- Drives a servo's output gear. A bronze wheel fixed to it brings the torque.
- Turns on a fixed 1.6 mm hardened pin. Heights along the pin in mm, from the top of the gear below.
- Room on the pin: from 0 to 5.3, where a bush begins.
- Output gear: 33 teeth, module 0.5, 20 degrees, shift -0.3, axis 11.5 away, face from -0.15 to 3.05. Ratio 2.54 : 1.
- Bronze wheel: bore 6.0, from 3.45 to 5.25, proof stress 550 MPa.
- A hub 10.4 across turns 9.45 away, on the side opposite the output gear. The pinion on it drives the bronze wheel, 7.6 from this axis.
- Torque at stall: 0.73 N m, both ways.
- Sideways play on the pin shows at the output, where the whole train may have 1.5 degrees.
- Greased. No bore under 3 mm can be ground. 100,000 a year.

About 225 N act on these teeth at stall (0.73 N m / 3.25 mm, before friction takes its share), the highest tooth load in the train, so they are case-hardened steel. Thirteen teeth with a shift of +0.3 match the output gear's -0.3 at 11.5 centres. At 7.75 mm outside they clear the neighbouring hub by 0.37.

The bore is the close one. The bronze wheel is held at its driving pinion, 7.6 mm out on the far side, so sideways play of 0.02 mm swings these teeth by 0.02 x (1 + 3.25 / 7.6) = 0.029 mm. That moves the output gear by 0.029 / 8.25 rad, or 0.2 degrees; 0.05 mm would cost 0.5. It is broached to 1.62 mm before hardening, since it can't be ground afterwards.

One end is turned down over 1.8 mm to a stub of 6.08 mm, with the hob run through it. Its hard stumps bite 0.04 mm a side into the bronze, and if they alone took the torque they would press with nearly 300 MPa over the length left between the chamfers, which the bronze bears. The whole is 5.2 mm long, leaving 0.1 mm of end play in its room.

The model, in FreeCAD:

```python
"""Third pinion, drawn upside down: the stub, at z = 0 here, is its upper end on the pin."""

from math import acos, cos, pi, radians, sin, tan

import FreeCAD as App
import Part
from FreeCAD import Vector

SLOW_PLAY = 0.015
PINION_3 = (0.5, 13, 0.3, 7.75, SLOW_PLAY)
PRESSURE_ANGLE = 20
PIN_D = 1.6
CLOSE_BORE = PIN_D + 0.02
EDGE = 0.1
BORE_EDGE = 0.15
BITE = 0.08  # interference by which each hardened, toothed stub cuts into its wheel
PINION_3_L = 5.2
WHEEL_3_T = 1.8
STUB_3_D = 6


def lead_in(d, z, way, size):
    """The cone that breaks the mouth of a bore at height z, which runs up (1) or down (-1) from there."""
    return Part.makeCone(d / 2 + size, d / 2 - size, 2 * size, Vector(0, 0, z), Vector(0, 0, way))


def tooth_gaps(gear, length):
    """What the hob takes from a blank; the first tooth points along +X."""
    module, teeth, shift, outside, thinning = gear
    pitch, pressure = module * teeth / 2, radians(PRESSURE_ANGLE)
    base, root, tip = pitch * cos(pressure), pitch + module * (shift - 1.25), outside / 2 + 0.01
    thickness = module * (pi / 2 + 2 * shift * tan(pressure)) - thinning

    def polar(r, a):
        return Vector(r * cos(a), r * sin(a), 0)

    def flank(r, side, tooth):
        roll = acos(min(base / r, 1))
        half = thickness / (2 * pitch) + tan(pressure) - pressure - tan(roll) + roll
        return polar(r, 2 * pi * tooth / teeth + side * half)

    start = max(base, root + 0.35 * module)
    middle = (start + tip) / 2
    edges = []
    for k in range(teeth):
        gap = (2 * k + 1) * pi / teeth
        for points in (
            (flank(start, -1, k), flank(middle, -1, k), flank(tip, -1, k)),
            (flank(tip, -1, k), polar(tip, 2 * pi * k / teeth), flank(tip, 1, k)),
            (flank(tip, 1, k), flank(middle, 1, k), flank(start, 1, k)),
            (flank(start, 1, k), polar(root, gap), flank(start, -1, (k + 1) % teeth)),
        ):
            edges.append(Part.Arc(*points).toShape())
    toothed = Part.Face(Part.Wire(edges)).extrude(Vector(0, 0, length))
    return Part.makeCylinder(tip + 1, length).cut(toothed)


def pinion_blank(gear, length, stub_d, stub_l, bore):
    """The stub lies at the bottom; the stumps of its teeth bite into the wheel."""
    stub, big = (stub_d + BITE) / 2, gear[3] / 2
    blank = Part.makeCone(stub - EDGE, stub, EDGE).multiFuse([
        Part.makeCylinder(stub, stub_l - EDGE, Vector(0, 0, EDGE)),
        Part.makeCylinder(big, length - stub_l, Vector(0, 0, stub_l)),
    ]).removeSplitter()
    return blank.cut(Part.makeCylinder(bore / 2, length))


gear = PINION_3
length = PINION_3_L
stub_d = STUB_3_D
stub_l = WHEEL_3_T
bore = CLOSE_BORE

pinion = pinion_blank(gear, length, stub_d, stub_l, bore)
pinion = pinion.cut(lead_in(bore, 0, 1, BORE_EDGE))
# Half a tooth's turn puts the seams of the round faces in a gap
pinion.rotate(Vector(0, 0, 0), Vector(0, 0, 1), 180 / gear[1])
pinion = pinion.cut(tooth_gaps(gear, length)).removeSplitter()

result = pinion
Part.show(result)
```
